Sixteen a year are needed of a part that keeps a rover's wheel clear of the arm outboard of it. An M10 axle bolt clamps the stack, and the part stands still while the wheel turns beside it. On one side it bears on the inner ring of a 6000 bearing, 10 mm bore and 15.1 mm outside, whose face is flush with the hub; the moving outer ring begins at 15.6 mm. On the other side, 9.6 mm away, is the wall of an aluminium tube with a 10.2 mm hole, backed by a sleeve inside.

The gap fixes the length at 9.6 mm and the bolt fixes the bore at 10.2 mm. That leaves the outside diameter and the material.

I choose 14 mm. It stays 0.55 mm inside the edge of the inner ring all round, so it cannot rub on the moving outer ring. It still gives 72 mm² of bearing face. Each kilonewton of bolt pull is then 14 MPa, and 6061-T6 at about 240 MPa would take some 17 kN. That is less than an M10 bolt can give: one of grade 8.8, at its usual 45 to 50 Nm, pulls about 25 kN, which is 350 MPa here and would crush the spacer. So the axle nut must be tightened to 20 Nm and no more. At 0.2 × 10 mm of lever that is about 10 kN, or 140 MPa.

Both ends are faced in the lathe. A slanted end would tilt the inner ring when the bolt is tightened, so a plain saw cut is not good enough here. The part has no steps and can go in either way round.

CAD program (build123d, mm):

```python
"""Outer axle spacer."""

from collections import namedtuple
from build123d import *

TUBE = 25.4
TUBE_WALL = 1.5
HALF = TUBE / 2
CRUSH_D = 8
CRUSH_WALL = 1.3
RAIL_OUT, BEAM_OUT = 219.3, 303
MOUNT_SLEEVE_D = 10
SHAFT_TUBE_D, SHAFT_TUBE_WALL = 16, 1.9
BEAM_FACE = BEAM_OUT + HALF
BOX_OUT = RAIL_OUT + HALF
STANDOFF = 10
GUSSET_T, GUSSET_IN, GUSSET_OUT = 3, 367, 461  # the inboard face of each gusset
BRIDGE_SPACER_D = 8
CAP_WALL = 2
CHAIN_OUT = 381.5
TOOTH_WIDE = 4.3
TEETH_OUT = CHAIN_OUT - TOOTH_WIDE / 2
WHEEL_BEARING = (10, 26, 8, 15.1)
FACE_T = 1.5
FACE_OUT = 424
TREAD_WIDE = 25
HUB_NOSE = 3.5
RIM_OUT = FACE_OUT - FACE_T - TREAD_WIDE
HUB_TAIL = RIM_OUT - TEETH_OUT
HUB_LONG = HUB_TAIL + TREAD_WIDE + HUB_NOSE
AXLE_SPACER_D = 14
AXLE_SPACERS = {"inner": TEETH_OUT - GUSSET_IN, "middle": HUB_LONG - 2 * WHEEL_BEARING[2], "outer": GUSSET_OUT - TUBE - TEETH_OUT - HUB_LONG}
DECK_OUT = 157.5
DECK_IN = DECK_OUT - HALF
PIN_D = 12
PIN_WALL = 1.8
CRADLE_LOBE = 12
LOOSE = 0.6  # end float between sawn, bent and printed pieces
PIN_ROOT = DECK_IN + TUBE_WALL  # a pin passes the rail's outer wall and bears on its inner one
PIN_LONG = BOX_OUT + CRADLE_LOBE + LOOSE - PIN_ROOT
Spacer = namedtuple("Spacer", "d wall long")
SPACERS = {  # round tube, each standing on z = 0
    "shaft_tube": Spacer(SHAFT_TUBE_D, SHAFT_TUBE_WALL, 2 * BEAM_FACE),  # through all four beams, so that the shaft's nuts clamp solid metal
    "bridge_spacer": Spacer(BRIDGE_SPACER_D, 1.3, GUSSET_OUT - CAP_WALL - GUSSET_IN - GUSSET_T),
    "crush_sleeve": Spacer(CRUSH_D, CRUSH_WALL, TUBE - TUBE_WALL),
    "mount_sleeve": Spacer(MOUNT_SLEEVE_D, 1.7, TUBE - TUBE_WALL),  # round each rubber mount's upper bolt
    "axle_sleeve": Spacer(AXLE_SPACER_D, 1.9, TUBE - 2 * TUBE_WALL),  # inside each arm, round the axle bolt; faced to suit the tube
    "deck_pin": Spacer(PIN_D, PIN_WALL, PIN_LONG),
    "board_spacer": Spacer(6, 1.4, STANDOFF),
    **{f"{name}_axle_spacer": Spacer(AXLE_SPACER_D, 1.9, long) for name, long in AXLE_SPACERS.items()},
}
s = SPACERS["outer_axle_spacer"]

with BuildPart() as part:
    with BuildSketch():
        Circle(s.d / 2)
        Circle(s.d / 2 - s.wall, mode=Mode.SUBTRACT)
    extrude(amount=s.long)

result = part.part
```
